- Closes the blind end of a gearbox's worm tube and holds the worm's taper roller bearing in place.
- Datum: the tube's end face, 98 mm across; outward is positive.
- Tube: bore 62 mm; four M8 threads, 17 deep, on a circle of 80 mm at 45° to the vertical.
- Bearing: its outer ring, 62 mm, has its back face at −10. A shim ring, 50 × 62 and nominally 0.5 thick, lies on it and is chosen at assembly to take up play.
- The worm's end turns level with that back face, and must stay free.
- Thrust on the outer ring: 29 kN when the drive trips, and 51 kN at worst under a rough hand.
- Grease inside; outside a chamber that can flood.
- Quantity: 400 a year.

This cap is a bearing stop first and a cover second. Up to 51 kN pushes it off the tube, 12.8 kN on each M8 screw, or about 350 MPa in the thread. Grade 8.8 screws bear that. Ductile iron suits the load, and sand casting suits 400 a year; joint face, spigot and holes are then machined.

The spigot is 61.94 mm across and reaches 9.5 mm into the tube, so its rim presses on the 0.5 mm shim. An O-ring groove round it, 2.1 mm deep, keeps grease in and water out without needing a gasket under the flange, which would upset the bearing's setting.

Inside the rim the cap is hollow to 4 mm beyond the joint face, which clears the turning worm. The flange is 98 mm across, like the tube, and 10 mm thick, with 9 mm holes. A round boss, 56 mm across, stands in the middle, and the screw heads fit outside it.

The model, in build123d:

```python
"""Worm cap."""

from math import cos, radians, sin
from build123d import *

TUBE_END = 126
CAP_R = 49
CAP_T = 10
CAP_BOSS_D = 56
CAP_H = 20
TAPER_BEARING, TAPER_SEAT = (30, 62, 21.25), 116  # ISO 355 32206
SHIM = 50, 62, 0.5  # DIN 988, chosen to take up the bearings' play
CLEARANCE = {3: 3.4, 4: 4.5, 5: 5.5, 6: 6.6, 8: 9, 10: 11, 12: 13.5, 14: 15.5, 20: 22}  # ISO 273
CORD_GROOVE = {1.8: (1.4, 2.5), 2.65: (2.1, 3.6), 3.55: (2.8, 4.8)}  # ISO 3601-2: depth and width in a round, by the O-ring's cord
ACROSS = {"X": Plane.YZ, "Y": Plane.ZX, "Z": Plane.XY}  # places across an axis are (y, z), (z, x), (x, y)
THROUGH = {"X": Plane.XY, "Y": Plane.YZ, "Z": Plane.ZX}  # half sections are (along, radius)


def polar(r, angle):
    return r * cos(radians(angle)), r * sin(radians(angle))


def circle_of(r, count, start=0, centre=(0, 0)):
    return [(centre[0] + u, centre[1] + v) for u, v in (polar(r, start + 360 * k / count) for k in range(count))]


def seat(way, level, at=(0, 0), turn=0):
    """A place on the face that lies at level on an axis and looks that way."""
    return ACROSS[way[1]].location * Location((*at, level), (180 * (way[0] == "-"), 0, turn))


def seats(way, level, places, turn=0):
    return [seat(way, level, at, turn) for at in places]


CAP_SCREWS = circle_of(40, 4, 45)
CAP_HOLES = CLEARANCE[8], CAP_T, seats("+Z", CAP_T, CAP_SCREWS)


def outline(points):
    """A closed sketch; a third number rounds that corner."""
    with BuildSketch() as sketch:
        Polygon(*[point[:2] for point in points], align=None)
        for u, v, r in (point for point in points if len(point) == 3):
            fillet(sketch.vertices().sort_by_distance((u, v, 0))[0], r)
    return sketch.sketch


def turned(points, axis="Z", at=(0, 0), mode=Mode.ADD):
    """Revolves a half section of (along, radius) points."""
    centre = ACROSS[axis].from_local_coords(at)
    revolve(Pos(centre) * (THROUGH[axis] * outline(points)), Axis(centre, ACROSS[axis].z_dir), mode=mode)


def sink(points, places):
    """Takes a turned tool's shape out at each place."""
    with BuildPart() as tool:
        turned(points)
    add([place * tool.part for place in places], mode=Mode.SUBTRACT)


def pierce(d, depth, places):
    """Holes through a wall of that depth, or with a flat floor."""
    sink([(0, 0), (0, d / 2), (-depth, d / 2), (-depth, 0)], places)


def groove(inner, outer, start, end, axis="Z", at=(0, 0)):
    turned([(start, inner / 2), (end, inner / 2), (end, outer / 2), (start, outer / 2)], axis, at, Mode.SUBTRACT)


def ring_groove(d, level, cord, axis="Z"):
    depth, width = CORD_GROOVE[cord]
    groove(d - 2 * depth, d, level - width / 2, level + width / 2, axis)


spigot, r = TAPER_SEAT - TUBE_END, TAPER_BEARING[1] / 2 - 0.03
with BuildPart() as cap:
    turned([(4, 0), (4, 25, 3), (spigot + SHIM[2], 26), (spigot + SHIM[2], r, 1), (0, r), (0, CAP_R, 1), (CAP_T, CAP_R, 2), (CAP_T, CAP_BOSS_D / 2 + 0.5, 2), (CAP_H, CAP_BOSS_D / 2, 3), (CAP_H, 0)])
    ring_groove(TAPER_BEARING[1], spigot / 2, 2.65)
    pierce(*CAP_HOLES)

result = cap.part
```
